- Turns two rubber cords through half a turn near the head of a catapult rail.
- Cords: side by side, each 25 mm thick when slack and 15 mm when drawn out.
- Axis: across the rail, midway between two walls 85 mm apart.
- Bearings: two 6002 (32 x 15 x 9 mm) on a steel sleeve 84 mm long, which floats between the walls. They are fitted on the bench.
- Load: both cords pull 1,700 N together on each side of the wheel, so 3,400 N, or 1,700 N a bearing.
- Speed: the cords reach about 16.4 m/s.
- Room: the rim rises through a slot 62 mm wide in the rail's top. Another wheel's axis lies 96 mm away. A roller passes 53 mm above the axis, with a waist 62 mm wide.
- Rain, dust and grass.
- 80 needed a year.

Two slack cords need 50 mm side by side, so the groove is 52 mm wide, with a floor 70 mm across and 8 mm radii in its corners. Flanges 3 mm thick make the rim 58 mm wide, 2 mm clear of the slot on each side. At 90 mm across, the rim stays 6 mm from an equal wheel 96 mm away and 8 mm below the passing roller.

I turn it from acetal bar: it doesn't rust, and the load on a bearing seat is only 1,700 / (32 x 9) = 6 MPa.

The hub is 83 mm long and 42 mm across. The 84 mm sleeve therefore stands out 0.5 mm at each end and keeps the wheel off the walls. Each seat is 31.92 mm wide, a press fit for the 32 mm outer ring. Behind it a 26 mm relief lets the shoulder touch that ring alone. The 16 mm bore clears the sleeve.

The model, in build123d:

```python
"""Sheave."""

from build123d import *

SHEAVE_D = 90
SLACK_CORD_D = 25
BEARING_D = 32
BEARING_W = 9
CUT = Mode.SUBTRACT


def outline(*corners):
    """A face through corners (x, y), or (x, y, radius) where one is rounded."""
    if sum(a[0] * b[1] - a[1] * b[0] for a, b in zip(corners, corners[1:] + corners[:1])) < 0:
        corners = corners[::-1]
    face = Face(Wire.make_polygon([c[:2] for c in corners]))
    for x, y, r in (c for c in corners if len(c) > 2):
        face = face.fillet_2d(r, [face.vertices().sort_by_distance((x, y, 0))[0]])
    return face


def turned(*profile):
    """A profile (radius, z) revolved about Z."""
    return Solid.revolve(Plane.XZ * outline(*profile), 360, Axis.Z)


SHEAVE_HUB = (42, 83)
SHEAVE_RIM = 58
CORD_GROOVE = (70, 2 * SLACK_CORD_D + 2)
GROOVE_R = 8
WHEEL_BORE, SEAT_D, SEAT_RELIEF, SEAT_LEAD = 16, BEARING_D - 0.08, (26, 1), 0.5


def wheel_bore(length):
    """Clear of the sleeve, with a seat for a bearing at each end whose shoulder meets the outer ring only."""
    end, floor, (relief, depth) = length / 2, length / 2 - BEARING_W, SEAT_RELIEF
    half = [(WHEEL_BORE / 2, floor - depth), (relief / 2, floor - depth), (relief / 2, floor), (SEAT_D / 2, floor), (SEAT_D / 2, end - SEAT_LEAD), (SEAT_D / 2 + SEAT_LEAD, end), (0, end)]
    return turned(*half, *[(r, -z) for r, z in half[::-1]])


d = SHEAVE_D
rim = SHEAVE_RIM

floor, half = (size / 2 for size in CORD_GROOVE)
with BuildPart() as wheel:
    Cylinder(SHEAVE_HUB[0] / 2, SHEAVE_HUB[1])
    Cylinder(d / 2, rim)
    add(turned((floor, -half, GROOVE_R), (d, -half), (d, half), (floor, half, GROOVE_R)), mode=CUT)
    add(wheel_bore(SHEAVE_HUB[1]), mode=CUT)

result = wheel.part
```
